A gas spring helps to lift the heavy hood of a tow tractor, and this lug anchors its lower end to the steel deck, to which it is welded. Taking the deck's top as datum, the spring's stud has its axis 25 mm up, lying across the tractor. The stud has an M8 thread and a collar that seats on the lug's outer face; the middle of the spring's eye is 10.5 mm out from that face. The spring pushes on the stud with up to 875 N, forward and down, at 22° to the deck with the hood shut and 11° with it open. Each tractor has one on either side, so 300 a year are needed.

The push is small but stands off to one side, so the lug has to resist twisting more than pulling. I make it a flat 8 mm plate of S235, laser-cut, welded on edge and tapped M8 afterwards, so that weld heat can't spoil the thread. Eight millimetres gives the stud one diameter of thread.

The foot is 60 mm long and the sides lean in to a rounded top, 13 mm above the stud's axis. That leaves 9 mm of metal over the hole.

With the hood shut, the spring pushes 811 N forward and 328 N down. From the eye to the plate's middle is 14.5 mm, so the forward part twists the lug with 811 × 14.5 = 11.8 N·m. Over the 60 x 8 mm foot that is about 10 MPa of shear. The foot is bent too: sideways with 328 × 14.5 = 4.8 N·m, and lengthwise with 811 × 25 = 20.3 N·m. With the direct push that adds up to about 12 MPa of compression. S235 yields at 235 MPa, so the plate is amply strong. The plate is symmetrical, so the same piece serves left and right.

The model, in build123d:

```python
"""Strut lug, drawn in side view: the origin lies on the stud's axis, y points up, and the deck's top is at y = -25.

DECK and the second number of STRUT_FOOT are heights above the floor.
"""

import math
from build123d import *

DECK = 440
RIB_T = 8
STRUT_FOOT = (0, 465)


class Outline(BaseSketchObject):
    """A polygon through corners (x, y) or (x, y, radius); inset moves every side inward."""

    def __init__(self, *corners, inset=0, mode=Mode.ADD):
        points = [Vector(*c[:2]) for c in corners]
        way = math.copysign(1, sum(a.cross(b).Z for a, b in zip(points, points[1:] + points[:1])))
        edges, ends = [], []
        for k, corner in enumerate(corners):
            u, v = (points[k] - points[k - 1]).normalized(), (points[(k + 1) % len(points)] - points[k]).normalized()
            turn = math.atan2(u.cross(v).Z, u.dot(v))
            left = Vector(-u.Y - v.Y, u.X + v.X).normalized()
            p = points[k] + left * (way * inset / math.cos(turn / 2))
            r = corner[2] - way * math.copysign(1, turn) * inset if len(corner) > 2 and corner[2] else 0
            ends.append((p - u * (r * math.tan(abs(turn) / 2)), p + v * (r * math.tan(abs(turn) / 2))))
            if r:
                edges.append(Edge.make_three_point_arc(ends[-1][0], p + left * math.copysign(r / math.cos(turn / 2) - r, turn), ends[-1][1]))
        edges += [Edge.make_line(a[1], b[0]) for a, b in zip(ends, ends[1:] + ends[:1]) if (a[1] - b[0]).length > 1e-4]
        face = Face(Wire.combine(edges, 1e-4)[0])
        super().__init__(face if face.normal_at().Z > 0 else -face, mode=mode)


foot = DECK - STRUT_FOOT[1]
with BuildPart() as lug:
    with BuildSketch():
        Outline((-30, foot), (30, foot), (12, 13, 12), (-12, 13, 12))
    extrude(amount=RIB_T)
    Hole(4)

result = lug.part
```
